- Job: drive the brush roller of a robot vacuum cleaner from one end, and let the owner pull the roller off to clear hair.
- Roller core: an ABS tube, 20 mm outside, with a 12.2 mm bore that narrows inward by 0.5 degrees a side: it measures 12.17 mm at the tube's end and 12.03 mm 8 mm further in. It ends 2 mm short of the roller's end face, which is the datum.
- Drive shaft: a 6 mm square with 0.8 mm corners. It tapers slightly, from 5.9 mm across at the datum to 5.8 mm at its tip, 6 mm inside.
- The roller comes off by a straight pull along its axis, and must find the square again without being watched.
- Torque: up to 0.1 N·m at 1,300 rpm, always the same way.
- The joint to the core is permanent.
- Dust and hair all round; 100,000 a year.

Since the core is ABS, the coupling is too: the two can then be solvent-glued without a screw or pin. It is injection moulded.

A spigot, 12.08 mm in diameter at the flange and 8 mm long, enters the core's bore and tapers with it, which leaves a gap of 0.04 mm a side for the solvent. Its glued surface is π × 12.08 × 8 = 304 mm², so 0.1 N·m loads the joint with only 100/(6 × 304) = 0.05 MPa. A flange, 22 mm across and 2 mm thick, closes the tube's end and fills the space up to the roller's end face.

The socket is 6 mm square at its mouth and tapers by 0.5 degrees a side, like the shaft, which leaves about 0.1 mm of play all the way in. It is 6.8 mm deep, 0.8 mm more than the shaft reaches. If the roller drifts that far toward the drive, the shaft's tip stops it; the two turn together, so they don't rub. A 45 degree lead-in widens the mouth to 6.8 mm and guides the square in. At the socket's corners about 2 mm of wall remains.

CAD program (FreeCAD, mm):

```python
"""Roller coupling. z = 0 is the end of the core's tube; the datum, the roller's end face, is at z = 2, and the drive shaft enters from above."""

import math

import FreeCAD as App
import Part
from FreeCAD import Vector

THIN = 2
CORE_BORE = 12.2
ROLLER_FLANGE_R = 11
ROLLER_SQUARE, SQUARE_CORNER, SQUARE_DEPTH = 6, 0.8, 6  # the drive shaft's square, its corner radius, and how far it reaches in


def centred(w, r, z):
    """A square wire of width w about the z axis, with corners of radius r."""
    h = w / 2
    c = h - r
    up = Vector(0, 0, 1)
    return Part.Wire([
        Part.makeLine(Vector(h, -c, z), Vector(h, c, z)),
        Part.makeCircle(r, Vector(c, c, z), up, 0, 90),
        Part.makeLine(Vector(c, h, z), Vector(-c, h, z)),
        Part.makeCircle(r, Vector(-c, c, z), up, 90, 180),
        Part.makeLine(Vector(-h, c, z), Vector(-h, -c, z)),
        Part.makeCircle(r, Vector(-c, -c, z), up, 180, 270),
        Part.makeLine(Vector(-c, -h, z), Vector(c, -h, z)),
        Part.makeCircle(r, Vector(c, -c, z), up, 270, 360),
    ])


def prism(w, r, z0, z1, angle):
    """The rounded square, laid at z0 and extruded to z1; its sides lean in toward z1 by the draft angle."""
    inset = abs(z1 - z0) * math.tan(math.radians(angle))
    return Part.makeLoft([centred(w, r, z0), centred(w - 2 * inset, r - inset, z1)], True, True)


def roller_end():
    """A flange on z = 0 to 2 with a spigot below it, which is solvent-glued into the core."""
    flange = Part.makeCylinder(ROLLER_FLANGE_R, THIN)
    r = (CORE_BORE - 0.12) / 2
    spigot = Part.makeCone(r, r - 8 * math.tan(math.radians(0.5)), 8, Vector(0, 0, 0), Vector(0, 0, -1))
    return flange.fuse(spigot).removeSplitter()


coupling = roller_end()
coupling = coupling.cut(prism(ROLLER_SQUARE, SQUARE_CORNER - 0.1, THIN, THIN - SQUARE_DEPTH - 0.8, 0.5))
coupling = coupling.cut(prism(ROLLER_SQUARE + 0.8, SQUARE_CORNER + 0.3, THIN, THIN - 0.5, 45))  # lead-in

result = coupling
Part.show(result)
```
